Inside a pool cleaner's sealed box a lithium-ion pack lies in a cradle. When the lid is closed, this part must press on the pack from above, so that it cannot move in any attitude.

Datum: the middle of the pack's top face, z up (mm).

- Pack: 70 (x) by 56 (y), 295 g. Its cells lie along x in three rows side by side, and all three rows must be held.
- Two foam pads, 12 x 52 and 3 thick, go between, centred at x ±6.5. They are squeezed to 1.95.
- The lid has two round pins at x 0, y ±19. They are Ø4 at their tips, which end at z 4.45, and thicken upward by 0.6° a side.
- The part must stay on the pins while the lid is lowered.
- Motor cans limit it to y ±31; a circuit board hangs at z 16.45.
- 30,000 a year.

The shoe spans the rows: its sole is 27 x 54 and 2.5 thick, so it reaches over all three and backs both pads fully. One rib along it and one across at each pin spread the force from the two pins over the sole.

Each pin enters a blind socket, 4.5 deep, and its tip bears on the socket's floor. The foam's push therefore goes straight into the lid. The sockets taper with the pins and are 0.2 wider, Ø4.2 at the floor, and each has three pointed ribs for the pin to crush, as the fit only has to hold the shoe up until the lid is down. Plain sockets 0.08 smaller than the pins would be too tight: in a solid boss of PC-ABS (2,300 MPa) that makes about 16 MPa, and with a friction of 0.3 each pin needs some 250 N to reach its socket's floor. The ribs rise 1.5 from the floor, where they are 0.2 high and overlap the pin by 0.1, and lean back so that the pin's edge starts clear of them. Each pin crushes about 0.5 mm² of them; even at 150 MPa, some three times the plastic's yield stress, and with the same friction, that takes under 30 N. A chamfered mouth helps the pins in.

The shoe's top is at z 9, which leaves 7.5 under the board for its parts.

PC-ABS V0 is chosen because the part touches the battery's padding and should not feed a fire. It is injection moulded and parted at the sole, with all ribs and sockets drawn one way.

CAD program (build123d, mm):

```python
"""Battery shoe. The lid's two pins press it, with foam between, across all three rows of cells.
Here z counts from the sole's underside, which lies 1.95 above the pack's top face."""

from math import radians, tan
from build123d import *

WALL = 2.5
DRAFT = 1.0
PACK_PINS = [(0, -19), (0, 19)]
PAD_W = 12
PAD_L = 52
SHOE_RIB = 4.5
PACK_PIN = 4


def slope(angle):
    return tan(radians(angle))


def pad(width, length, radius, z0, z1, at=(0, 0), draft=DRAFT):
    """A round-cornered block that has its sizes at z0 and narrows toward z1 by its draft."""
    with BuildPart() as block:
        with BuildSketch(Plane.XY.offset(z0)):
            with Locations(at):
                RectangleRounded(width, length, radius) if radius else Rectangle(width, length)
        extrude(amount=z1 - z0, taper=draft)
    return block.part.solid()


def post(d, z0, z1, at=(0, 0), draft=0.0):
    """A round post or core pin of diameter d at its tip z1, growing toward its root z0 by its draft."""
    base = Plane((*at, z0), x_dir=(1, 0, 0), z_dir=(0, 0, z1 - z0))
    if not draft:
        return Solid.make_cylinder(d / 2, abs(z1 - z0), base)
    return Solid.make_cone(d / 2 + abs(z1 - z0) * slope(draft), d / 2, abs(z1 - z0), base)


CORNER = 4  # radius of the sole's corners

width, top = 2 * PAD_W + 3, WALL + SHOE_RIB
with BuildPart() as shoe:
    add(pad(width, PAD_L + 2, CORNER, 0, WALL))
    add([pad(1.6, PAD_L - 2, 0, 1, top - 1), *(pad(width - 5, 1.6, 0, 1, top - 2, at) for at in PACK_PINS), *(post(PACK_PIN + 3.6, 1, top, at, DRAFT) for at in PACK_PINS)])
    add([hole for at in PACK_PINS for hole in (post(PACK_PIN + 0.2, top, WALL, at, 0.6), post(PACK_PIN + 0.2, top, top - 0.5, at, 45))], mode=Mode.SUBTRACT)
    with BuildSketch(Plane.XY.offset(WALL - 0.1)):  # three pointed ribs at the foot of each socket, for the pin to crush
        with Locations(*PACK_PINS):
            with PolarLocations(PACK_PIN / 2 - 0.11, 3, 90):
                Polygon((0, 0), (0.4, -0.4), (0.4, 0.4), align=None)
    extrude(amount=1.6, taper=3)  # the taper leans them back, clear of the pin's edge at their tops

result = shoe.part
```
